Two thin ball bearings, 15 x 24 x 5, carry the rotating nut that lifts a probe station's platen. They sit at the two ends of one 24 mm bore, 29 mm deep from its mouth to its shoulder. Something must keep their outer rings apart and pass the load from the lower ring to the upper one, which bears on the shoulder. The rings' side faces reach from 24 mm across inward to about 21. A sleeve of 17.5 mm turns between the inner rings and must not be touched. The platen with its load weighs 330 N; reckon with all of it. The place is dry and indoors, and the yearly need is 60.

The gap is 29 - 2 x 5 = 19 mm, and that is the length. A plain ring turned from stainless bar fills it and needs no coating that could flake into the bearings.

The outside is 23.9 mm, so the ring slides into the bore by hand and is still centred by it. The inside is 21 mm. That leaves 1.75 mm all round to the turning sleeve and keeps the contact on the outer rings alone.

The outer edges are broken by 0.2 mm, which leaves a face from 21 to 23.5 mm, or 87 mm². Under 330 N it sees 3.8 MPa, far below what the steel bears. The wall of 1.45 mm is there for handling and turning, not for strength.

CAD program (build123d, mm):

```python
"""Nut spacer."""

from build123d import *

HERE = Location()
SEAT_STEP = 3
NUT_BEARING = (15, 24, 5)
NUT_SHOULDER = 3
LIFT_BLOCK_H = 32


def turned(profile, mode=Mode.ADD, on=HERE):
    """Revolves an outline of (diameter, z) about z."""
    with BuildSketch(Plane(on * Plane.XZ.location)) as sketch:
        Polygon(*[(d / 2, z) for d, z in profile], align=None)
    revolve(sketch.sketch, Axis.Z.located(on), mode=mode)


def disc(d, zs, bore=0, edge=0, mode=Mode.ADD, on=HERE):
    low, high = zs
    rim = [(d - 2 * edge, low), (d, low + edge), (d, high - edge), (d - 2 * edge, high)] if edge else [(d, low), (d, high)]
    turned([(bore, low), *rim, (bore, high)], mode, on)


def outer_spacer(bearing, depth):
    """Lies between the outer rings of two bearings that fill a bore of this depth."""
    _, outside, width = bearing
    disc(outside - 0.1, (0, depth - 2 * width), outside - SEAT_STEP, 0.2)


with BuildPart() as part:
    outer_spacer(NUT_BEARING, LIFT_BLOCK_H - NUT_SHOULDER)

result = part.part
```
